Needed: 500 a year of a plain bearing for the piston rod of an air cylinder.
- It sits in an aluminium head, in an 18 mm H7 bore open at the front. Nothing covers it there, so it must hold itself against the rod's outward drag, about 30 N.
- The rod is 13.95 mm, stainless, and slides 228.6 mm at up to 500 mm/s.
- From the head's front face to the rod seal's groove there is 13.2 mm.
- A floating coupler keeps side load off the rod, so the bearing carries little more than the rod's weight.
- Greased at assembly. Dust can reach the front end.

With so little side load, a greased phosphor bronze sleeve is enough, and a length of 12 mm leaves metal between it and the seal groove.

The press fit is its only hold, so the outside is 18.05 mm to h7. In an H7 bore that leaves at least 0.01 mm of interference at the worst pairing. A looser grade on both parts could use up the 0.05 mm and let the sleeve ride out on the rod. Both surfaces are held to Ra 0.8, so that the interference is not lost in flattened peaks.

The bore is turned to 14.05 mm. Pressing closes it by about 0.02 mm at most, because the head's wall round it, 3 mm of aluminium, stretches as well. That leaves 0.08 to 0.1 mm of running play on the rod, which is loose but will do for a bearing that carries little more than the rod's weight. Bore and outside are cut in one chucking to stay concentric, and 0.3 mm chamfers lead the sleeve in.

The model, in OpenSCAD:

```openscad
// Rod bushing.

$fn = 96;

BREAK = 0.3;
// running and press fits, on the diameter
PLAY = 0.05;
PRESS = 0.05;
ROD_SIZE = 14;
ROD_D = ROD_SIZE - PLAY;
ROD_BUSH_D = 18;
ROD_BUSH_L = 12;
ROD_BUSH_BORE = ROD_D + PLAY + PRESS;  // the press closes it by about 0.02 at most

module sleeve(outer, bore, length, edge) {
    ro = outer / 2;
    ri = bore / 2;
    rotate_extrude()
        polygon([
            [ri + edge, 0],
            [ro - edge, 0],
            [ro, edge],
            [ro, length - edge],
            [ro - edge, length],
            [ri + edge, length],
            [ri, length - edge],
            [ri, edge]
        ]);
}

sleeve(ROD_BUSH_D + PRESS, ROD_BUSH_BORE, ROD_BUSH_L, BREAK);
```
